A servo motor turns a robot's forearm through a toothed belt. This is the pulley on the motor.
- Shaft: 14 mm, 30 long, with a 5 mm key 20 long whose top is 9 mm from the axis.
- Belt: round teeth, 5 mm pitch, 9 wide, 480 long. It runs 12 to 21 mm from the shaft's root.
- Driven pulley: 56 teeth at 117 mm centres, with a flange on the motor's side only.
- Room: 76 mm across, but only 70 mm up to 10.5 mm from the root, where screw heads stand; nothing nearer the root than 7 mm, nor beyond 35 mm.
- Torque 1.27 N·m, 3.8 peak, reversing; 4,800 rpm.
- The pulley goes on after the belt is in place, and must not creep along the shaft.

A 480 mm belt at 117 mm centres with 56 teeth on the other pulley leaves 42 teeth here. The tip diameter is 65.7 mm. At peak torque the belt pulls only 3.8 / 0.0334 ≈ 114 N, so 6061 aluminium is strong enough and keeps the inertia low. The blank is turned, its keyway broached and its grooves milled.

The toothed rim is 11 mm wide for the 9 mm belt. It has one flange, on the side away from the motor. The driven pulley guards the other side, so this one can slide into the belt from outside.

The hub is also on the outer side, 26 mm across and 6 mm long, where a key can reach its M4 set screw. The screw bears on the shaft's key, so it locks the pulley without marking the shaft. The bore slides on with 0.02 mm of play, so it is set with retaining compound, and the screw with thread locker, lest the reversing torque work them loose.

The part in CadQuery (millimetres):

```python
"""J4 motor pulley. z points toward the motor; z = 0 is the flange's inner face, 22 mm from the shaft's root."""

import math
import cadquery as cq

key_size, key_sunk, KEY_ROOM = 5, 3, 0.2  # parallel key as on servo shafts: size, and depth in the shaft
BELT_PITCH = 5
PITCH_LINE = 0.57
GROOVE_R = 1.6
GROOVE_DEPTH = 2.15
TEETH_W, PULLEY_FLANGE, PULLEY_HUB = 11, 1.5, 6
teeth, bore, hub = 42, 14, 26
SET_SCREW_M = 4
SET_SCREW_Z = -4

tip_radius = round(teeth * BELT_PITCH / math.tau - PITCH_LINE, 2)
bore_r = bore / 2 + 0.01
end = -PULLEY_FLANGE - PULLEY_HUB

pulley_outside = [
    (hub / 2 - 0.5, end),
    (hub / 2, end + 0.5),
    (hub / 2, -PULLEY_FLANGE),
    (tip_radius + 2, -PULLEY_FLANGE),
    (tip_radius + 2, 0),
    (tip_radius, 0),
    (tip_radius, TEETH_W),
]
pulley_bore = [
    (bore_r + 0.3, TEETH_W),
    (bore_r, TEETH_W - 0.3),
    (bore_r, end + 0.3),
    (bore_r + 0.3, end),
]
wheel = cq.Workplane("XZ").polyline(pulley_outside + pulley_bore).close().revolve(360, (0, 0, 0), (0, 1, 0))

# round-bottomed belt grooves, open at the tips
groove_length = 6
grooves = (
    cq.Workplane("XY")
    .polarArray(tip_radius - GROOVE_DEPTH + groove_length / 2, 0, 360, teeth)
    .slot2D(groove_length, 2 * GROOVE_R)
    .extrude(TEETH_W)
)
wheel = wheel.cut(grooves)

key_top = bore / 2 - key_sunk + key_size
keyway = (
    cq.Workplane("XY", origin=(0, 0, end))
    .box(key_top + KEY_ROOM, key_size, TEETH_W - end, centered=(False, True, False))
)
wheel = wheel.cut(keyway)

# set screw, through one wall of the hub into the keyway
set_screw = (
    cq.Workplane("YZ", origin=(bore / 2 - 0.5, 0, SET_SCREW_Z))
    .circle(SET_SCREW_M / 2)
    .extrude((hub - bore) / 2 + 1)
)
result = wheel.cut(set_screw)
```
